- Needed: 4,000 a year, for the undriven side of a robot arm's joints.
- Job: the pivot on which an aluminium link plate swings half a turn, and which keeps it from sliding off.
- Datum: top face of the fixed boss, on the joint axis.
- Boss: a round seat 0.5 mm deep and 7.94 mm wide at its floor, with an M3 thread below. The screw's head is 5.6 mm wide.
- Link plate: 3 mm thick, with an 8 mm hole on the axis. It wants 0.15 mm of play on each face.
- The plate also has two 3.2 mm holes, 7.5 mm from the axis, which stay empty on this side.
- Load: 5 N radial at slow speed, without lubrication.

Dry, slow running against aluminium suits brass, and the piece is round, so it is turned from C360 bar and nickel plated. Pressure is only 5 / (7.9 x 3) = 0.2 N/mm².

The journal is 7.9 mm in diameter, 0.1 mm less than the plate's hole. Its length is 0.5 mm for the seat, 3 mm for the plate and 0.3 mm for play, so 3.8 mm. The screw can then be pulled tight without pinching the plate.

The screw's head is narrower than the plate's hole and could not retain it. A flange of 11 mm diameter and 0.8 mm thickness does that. Its edge stays 0.4 mm inside the two empty holes. The bore is 3.1 mm for the M3 screw, and a 0.3 mm chamfer leads the other end into the seat.

CAD program (OpenSCAD, mm):

```openscad
// Idler bush. Goes through the rear upper-arm plate into the axle plate's seat; the plate turns between its flange and the boss.
// z = 0 is the seat's floor, 0.5 below the boss's top face; +z points out of the boss, toward the flange.

$fn = 96;

plate_t = 3;
lead_in = 0.3;
end_play = 0.15;  // at each face of a plate that turns on a bush
servo_below = 26;
flange_z = 5.5;
axle_boss_top = 4.6;
axle_seat_depth = 0.5;
// the bush that each rear plate turns on
idler_d = 7.9;
idler_bore = 3.1;
idler_l = 4.6;
idler_flange_d = 11;
axle_z = flange_z - servo_below;
idler_z = axle_z - axle_boss_top + axle_seat_depth;
upper_rear_z = axle_z - axle_boss_top - end_play - plate_t;
idler_journal_l = idler_z - upper_rear_z + end_play;
eps = 0.01;

difference() {
    rotate_extrude()
        polygon([
            [0, 0],
            [idler_d / 2 - lead_in, 0],
            [idler_d / 2, lead_in],
            [idler_d / 2, idler_journal_l],
            [idler_flange_d / 2, idler_journal_l],
            [idler_flange_d / 2, idler_l],
            [0, idler_l]
        ]);
    translate([0, 0, -eps])
        cylinder(d = idler_bore, h = idler_l + 2 * eps);
}
```
